In a robot's neck, a 25 mm spindle turns in two sealed 6805 bearings (25 x 37 x 7 mm) that share one straight 37 mm bore. This piece keeps their outer rings 41 mm apart, face to face. It stands still, while spindle and inner rings, up to 28.8 mm in diameter, turn inside it. The seals reach out to 33.9 mm and lie 0.3 mm below the rings' faces. The weight of the head and of a hand resting on it, about 100 N together, passes through the piece from the upper outer ring to the lower. It works dry, indoors, and is built in once; 150 a year.

Only the outer rings may be touched, so the part is a plain sleeve, turned and bored from aluminium tube, parted off and faced to length.

The length of 41 mm is the one size that matters, and the faces must be parallel, as they set the upper bearing square.

Outside it measures 36.9 mm. That is 0.1 mm less than the bore, so it slides in by hand and still lies centred. Small chamfers of 0.3 mm keep its edges from scraping the bore.

The 33.5 mm bore leaves a wall of 1.7 mm, which covers the rings' faces. It overlaps the seals' edge by 0.2 mm a side, but they lie below the face and are not touched. The turning inner rings keep more than 2 mm of gap all round. The load is small: 100 N on 188 mm² is about 0.5 MPa.

The part in CadQuery (millimetres):

```python
"""Pan spacer."""

import cadquery as cq

B6805, B6805_AT = (25, 37, 7), (1226, 1274)


def turned(*points):
    """Revolves the outline (diameter, z) about z."""
    return (
        cq.Workplane("XZ")
        .polyline([(d / 2, z) for d, z in points])
        .close()
        .revolve(360, (0, 0, 0), (0, 1, 0))
    )


def spacer_outline(bearing, seats):
    """Outside and bore of the sleeve between two outer rings."""
    d, length = bearing[1] - 0.1, seats[1] - seats[0] - bearing[2]
    return [(d - 0.6, 0), (d, 0.3), (d, length - 0.3), (d - 0.6, length)], bearing[1] - 3.5


bearing = B6805
seats = B6805_AT

outline, bore = spacer_outline(bearing, seats)
sleeve = turned((bore, 0), *outline, (bore, outline[-1][1]))

result = sleeve
```
